- Oil tank and front cover of a vacuum pump with a horizontal shaft. Datum: shaft axis and the case's joint face; z forward, y up.
- Joint: housing face 126 mm wide, y -62.5 to 86; four M5 screws at x ±55, y -54 and 78.
- Pump inside: 76 mm square to z 90.5; for the first 9.5 mm it is 84 wide and reaches y 58.
- Sight glass M24x1.5 in front at y 10; drain neck M10x1 at y -46.
- Hose spigot M16x1.5 on top at z 48.5, seat at y 81, flange 33 mm.
- Keep clear, by 5 mm: a mains inlet (x over 53, y -68 to -21, z over 96; its live tags, x 59 to 75, start at z 88) and a valve (x under -55, y -58 to -16, z over 93; its relief valve, x under -66, y -40 to -24, starts at z 71). A panel stands at z 118. Under the case, cable ties at z 62 to 71 reach up to y -60.
- Wanted: 0.4 L of oil at mid-glass. Inside pressure is about 0.1 bar; the oil must shed heat.
- 2,000 a year.

A deep, thin box with fins suits die casting in A380 aluminium. From solid it would start as 5.4 kg of metal. Everything draws along the shaft, so the fins run that way and the walls have 1 degree of draft.

Walls are 2.4 mm, ample for 0.1 bar, with a 6 mm flange at the joint. The case is 106 mm long, which leaves 13 mm in front of the pump. Threads need more than the wall gives: pads inside bring the sight glass and drain to 7 mm of metal, and the spigot to about 5.5.

The lower front corners are cut off at a slant. Left square, the one by the valve would touch it; cut, they stand about 8 mm off the inlet and 6 off the valve. Flutes in the shoulders give the upper screws 1.7 mm more room, though their heads would clear by 4.6 mm without.

The cut corners cost oil. I estimate 0.36 L at mid-glass, short of the 0.4 wanted. The neighbours leave little room to grow, so the level must rise: the sight glass, and the panel's window with it, must go up 12 mm, to y 22. The oil's surface round the pump is about 44 cm², so this adds 0.05 L and gives 0.41 L.

CAD program (CadQuery, mm):

```python
"""Oil case."""

from math import radians, tan
import cadquery as cq

UP = (0, 0, 1)
DOWN = (0, 0, -1)
NEAR = (0, -1, 0)

WINDOW_Z = 111
JOINT_X, AXIS_Z = 121, 101
FLANGE_X = 63
FLANGE_Y0 = -62.5
FLANGE_Y1 = 86
CASE_SCREWS = [(side * 55, y) for side in (-1, 1) for y in (-54, 78)]
CASE_PLAN = [(43, -58), (57.5, -43.5), (57.5, 63), (38, 82.5)]
CASE_L, CASE_WALL, CASE_FLANGE, CASE_BEVEL, GASKET_T, FIN_PITCH, FLUTE_R = 106, 2.4, 6, 13, 0.5, 7.8, 10.5
FACET_X, FACET_LEAN = 36, 0.15  # the case's lower front corners stand 5 or more off the mains inlet and the check valve
SIGHT_Y, DRAIN_Y, SPIGOT_Y, SPIGOT_X = WINDOW_Z - AXIS_Z, -46, 81, 72
SPIGOT_Z = JOINT_X - GASKET_T - SPIGOT_X
# at, way, d, depth, pitch, thread, point
CASE_HOLES = [
    *[((*p, 0), UP, 5.5, CASE_FLANGE + 0.5) for p in CASE_SCREWS],
    ((0, SIGHT_Y, CASE_L + 1), DOWN, 24, 13, 1.5, 10),
    ((0, DRAIN_Y, CASE_L + 1), DOWN, 10, 13, 1, 10),
    ((0, SPIGOT_Y + 2, SPIGOT_Z), NEAR, 34, 2, 0, 0, 180),
    ((0, SPIGOT_Y, SPIGOT_Z), NEAR, 16, 13, 1.5, 10),
]


def bore(at, way, d, depth, pitch=0, thread=0, point=140):
    """The body of a drilled or tapped hole; a tapped hole's d is its thread's."""
    r = (d - pitch) / 2
    mouth = [(d / 2, 0), (d / 2, thread), (r, thread)] if pitch else [(r, 0)]
    tip = depth + r / tan(radians(point / 2)) if point < 180 else depth
    body = (
        cq.Workplane("XZ")
        .polyline([(0, 0), *mouth, (r, depth), (0, tip)])
        .close()
        .revolve(360, (0, 0, 0), (0, 1, 0))
    )
    return body.val().moved(cq.Plane(at, (1, 0, 0), way).location)


def pump_flange():
    outline = cq.Sketch().rect(2 * FLANGE_X, FLANGE_Y1 - FLANGE_Y0).vertices().fillet(4)
    return (
        cq.Workplane("XY", origin=(0, (FLANGE_Y0 + FLANGE_Y1) / 2, 0))
        .placeSketch(outline)
        .extrude(CASE_FLANGE, taper=2)
    )


def case_plan(inset):
    points = [*CASE_PLAN, *[(-x, y) for x, y in CASE_PLAN[::-1]]]
    plan = cq.Wire.makePolygon([cq.Vector(x, y, 0) for x, y in points], close=True)
    plan = plan.fillet2D(18, plan.Vertices())
    return plan.offset2D(-inset)[0] if inset else plan


def corner_facets(body, inset=0):
    for side in (-1, 1):
        facet = cq.Plane((side * FACET_X, 0, CASE_L), (1, 0, -side), (side, -FACET_LEAN, 1))
        body = body.cut(cq.Workplane(facet).workplane(offset=-inset).rect(400, 400).extrude(200))
    return body


def case_body(inset):
    body = (
        cq.Workplane(obj=case_plan(inset))
        .toPending()
        .extrude(CASE_L - inset, taper=1)
        .faces(">Z")
        .edges()
        .chamfer(CASE_BEVEL - 0.6 * inset)
    )
    body = corner_facets(body, inset)
    for x, y in CASE_SCREWS[1::2]:  # flutes in the shoulders, for the upper screws
        r = FLUTE_R + inset
        body = body.cut(cq.Solid.makeCone(r, r + CASE_L * tan(radians(1)), CASE_L, cq.Vector(x, y, 0)))
    return body


def case_fins(numbers):
    return (
        cq.Workplane("XY")
        .pushPoints([(0, 31 - FIN_PITCH * i) for i in numbers])
        .rect(2 * FLANGE_X - 4, 4.8)
        .extrude(CASE_L - CASE_BEVEL, taper=0.7)
    )


def case_casting():
    # metal for the spigot's thread
    pad_l = CASE_L - (SPIGOT_Z - 17)
    draft = pad_l * tan(radians(1))
    pad = (
        cq.Workplane("XY", origin=(0, SPIGOT_Y - 3, CASE_L))
        .rect(34, 7)
        .workplane(offset=-pad_l)
        .rect(34 - 2 * draft, 7 - 2 * draft)
        .loft()
        .intersect(case_body(1))
    )
    return (
        corner_facets(case_fins(range(6, 10)))
        .union(case_fins(range(6)))
        .union(case_body(0))
        .union(pump_flange())
        .union(cq.Solid.makeCone(17, 16, 2, cq.Vector(0, SIGHT_Y, CASE_L - 1)))
        .union(cq.Solid.makeCone(10, 9.6, CASE_BEVEL + 1, cq.Vector(0, DRAIN_Y, CASE_L - CASE_BEVEL)))
        .cut(case_body(CASE_WALL))
        # metal for the threads
        .union(cq.Solid.makeCone(15, 16, 4, cq.Vector(0, SIGHT_Y, CASE_L - 6)))
        .union(cq.Solid.makeCone(8, 9, 4, cq.Vector(0, DRAIN_Y, CASE_L - 6)))
        .union(pad)
    )


case = case_casting()
for hole in CASE_HOLES:
    case = case.cut(bore(*hole))

result = case
```
